A gearmotor gives 3 N m at stall and 7.2 rpm. We need the wheel that brings this to 12 N m and 1.8 rpm on a 20 mm vertical shaft, 60 a year.

The motor's pinion has 24 teeth, module 1.5, pressure angle 20°, and its axis is 90 mm from the shaft's. Heights are from the top plate. The pinion's teeth run from 20 to 34. A 6 × 40 mm pin crosses the shaft at height 40 and takes the full torque.

The wheel also carries the travel stop: a pressed-in pin, 8 mm thick and 30 mm long, 58 mm from the axis and 15° from the line of the cross pin, counter-clockwise seen from above. It hangs down to height 3 and meets a fixed stop with 12/0.058 = 207 N. The stop and its screw reach up to 16, the bearing housing to 17. Above, a bronze bush begins at 49.

The drive reverses often, runs slowly, and gets grease only at assembly.

A 4:1 ratio on a 24-tooth pinion asks for 96 teeth, and at module 1.5 that gives the 90 mm between axes. The teeth are hobbed in C45 steel. Each is cut 0.1 mm thin for backlash.

The rim is 12 mm wide, from height 21 to 33, so the 14 mm pinion overlaps it by 1 mm on both sides. At stall the tooth force is 12/0.072 = 167 N, and the root stress about 167/(12 × 1.5 × 0.44) = 21 MPa. That is low for this steel.

The hub is 40 mm across, so the cross pin fills it from side to side. It rises to height 47, which puts 4 mm of steel above the pin hole and leaves 2 mm below the bush. The bore is 20.05 mm, a sliding fit on the shaft.

The stop pin's 8 mm hole goes right through the rim. The pin is held over 12 mm of its length, with 8 mm of steel between the hole and the tooth roots.

The part in FreeCAD (millimetres):

```python
"""Gear wheel, hub upward. Its underside, z = 0, lies at height 21 above the top plate."""

import math
import FreeCAD as App
import Part
from FreeCAD import Vector

EDGE = 0.5  # the chamfer on turned edges
SHAFT_D = 20
SHAFT_FIT = 0.05
TRAVEL = 330
ZERO_ANGLE = 90 - TRAVEL / 2
MODULE = 1.5
WHEEL_TEETH = 96
BACKLASH = 0.1
WHEEL_W = 12
WHEEL_HUB = 40
GEAR_H = 26
PIN_D = 6
PIN_Z = 19
STOP_R = 58
STOP_PIN = (8, 30)


def polar(r, angle):
    return (r * math.cos(math.radians(angle)), r * math.sin(math.radians(angle)))


STOP_PIN_AT = polar(STOP_R, ZERO_ANGLE)


def tooth_gaps(count):
    """Of an involute spur gear of 20 degrees, with a tooth on +x."""
    pitch = MODULE * count / 2
    base, root, tip = pitch * math.cos(math.radians(20)), pitch - 1.25 * MODULE, pitch + MODULE
    involute = lambda r: math.degrees(math.tan(a := math.acos(min(base / r, 1))) - a)
    half = lambda r: math.degrees((math.pi * MODULE / 2 - BACKLASH) / (2 * pitch)) + involute(pitch) - involute(r)
    start, middle = max(base, root + 0.35 * MODULE), 180 / count
    flank = [polar(r, middle - half(r)) for r in (start, pitch + 0.1 * MODULE, tip + 0.3)]
    foot = polar(root, middle - half(start) - math.degrees(0.2 * MODULE / root))
    left = [Vector(x, y, 0) for x, y in flank]
    right = [Vector(x, -y, 0) for x, y in flank]
    bottom = Part.makePolygon([left[0], Vector(foot[0], foot[1], 0), Vector(foot[0], -foot[1], 0), right[0]])
    wire = Part.Wire([
        *bottom.Edges,
        Part.Arc(*right).toShape(),
        Part.LineSegment(right[2], left[2]).toShape(),
        Part.Arc(*reversed(left)).toShape(),
    ])
    gap = Part.Face(wire).extrude(Vector(0, 0, GEAR_H))
    return [gap.rotated(Vector(0, 0, 0), Vector(0, 0, 1), middle + i * 360 / count) for i in range(count)]


def bore_of(d, height):
    """The inner edge of a hub's half section, downward, with a lead-in at each end."""
    return [(d / 2 + EDGE, height), (d / 2, height - EDGE), (d / 2, EDGE), (d / 2 + EDGE, 0)]


def gear_blank(count, width, hub, bore):
    tip, r = MODULE * (count + 2) / 2, hub / 2
    fillet = 1
    points = [(r, width + fillet), (r, GEAR_H - EDGE), (r - EDGE, GEAR_H), *bore_of(bore, GEAR_H),
              (tip, 0), (tip, width), (r + fillet, width)]
    points = [Vector(x, 0, z) for x, z in points]
    inset = fillet * (1 - math.sqrt(0.5))
    corner = Part.Arc(points[-1], Vector(r + inset, 0, width + inset), points[0]).toShape()
    section = Part.Face(Part.Wire([*Part.makePolygon(points).Edges, corner]))
    # start the turn in a tooth gap, so that the seam crosses no tooth
    section.rotate(Vector(0, 0, 0), Vector(0, 0, 1), 180 / count)
    return section.revolve(Vector(0, 0, 0), Vector(0, 0, 1), 360)


wheel = gear_blank(WHEEL_TEETH, WHEEL_W, WHEEL_HUB, SHAFT_D + SHAFT_FIT)
wheel = wheel.cut(Part.makeCylinder(PIN_D / 2, 2 * WHEEL_HUB, Vector(0, -WHEEL_HUB, PIN_Z), Vector(0, 1, 0)))
wheel = wheel.cut(Part.makeCylinder(STOP_PIN[0] / 2, WHEEL_W, Vector(*STOP_PIN_AT, 0)))
wheel = wheel.cut(tooth_gaps(WHEEL_TEETH))

result = wheel
Part.show(result)
```
